Two arms of an optical goniometer swing about one fixed line. Please design the shaft that defines it.

Distances run along the shaft from the outer face of the first bearing. Four bearings, 10 bore x 19 x 5, and four 3 mm spacers follow each other from 0 to 32. Their inner rings must be clamped together; these are 12.9 across on the end face, and the outer rings must stay free. From 32 to 42 comes an aluminium plate with a reamed 10 mm hole, which carries the shaft at this end only. Behind it lie a 1.6 mm washer and an M8 lock nut 9.2 high.

Only 2.5 mm is free in front of the first bearing. The shaft must be held there against turning while the nut is tightened.

The arms together load it sideways with up to 20 N. They swing about 40°, back and forth, in a dry, dark enclosure. One per instrument, 40 a year.

The nut has to draw rings, spacers and plate into one stack, so the shaft needs a head at one end and a thread at the other. It is turned in 303 stainless, which cuts cleanly and needs no coating on a fitted diameter; the 10 mm seat is then ground.

The head is 12.5 across, so it bears on the inner ring and clears the outer one. It is 2 mm thick, within the 2.5 available, with two flats 11 apart for a spanner. An undercut behind it lets the bearing seat squarely.

The 10 mm diameter ends at 39, three short of the plate's far face. The nut therefore pulls on the plate and never on a shoulder. The M8 thread runs to 54.5, beyond the nut's end at 52.8.

With 20 N at the free end, bending at the plate is 20 x 32 = 640 N·mm over 98 mm³: 6.5 MPa. The end moves about 0.002 mm.

CAD program (CadQuery, mm):

```python
"""Pivot shaft. Fixed; its nut draws the bearings' inner rings and their spacers against the plate."""

import cadquery as cq

PLATE_X = (51, 61)
SHAFT_D, SHAFT_THREAD, SHAFT_HEAD, SHAFT_FLATS, SHAFT_X = 10, 8, (12.5, 2), 11, (19, 73.5)

seat, end, r, thread = PLATE_X[1] - SHAFT_X[0] - 3, SHAFT_X[1] - SHAFT_X[0], SHAFT_D / 2, SHAFT_THREAD / 2
shaft = (
    cq.Workplane("XZ")
    .polyline([
        (0, -SHAFT_HEAD[1]), (SHAFT_HEAD[0] / 2, -SHAFT_HEAD[1]), (SHAFT_HEAD[0] / 2, 0),
        (r - 0.3, 0), (r - 0.3, 1.3), (r, 1.3), (r, seat - 0.5), (r - 0.5, seat),
        (thread - 0.9, seat), (thread - 0.9, seat + 2.5), (thread, seat + 2.5),
        (thread, end - 1), (thread - 1, end), (0, end),
    ])
    .close()
    .revolve(360, (0, 0), (0, 1))
)

# for a spanner, against the lock nut
flats = (
    cq.Workplane("XY", origin=(0, 0, -SHAFT_HEAD[1]))
    .pushPoints([(0, side * (SHAFT_FLATS + SHAFT_D) / 2) for side in (-1, 1)])
    .rect(2 * SHAFT_D, SHAFT_D)
    .extrude(SHAFT_HEAD[1])
)

result = shaft.cut(flats)
```
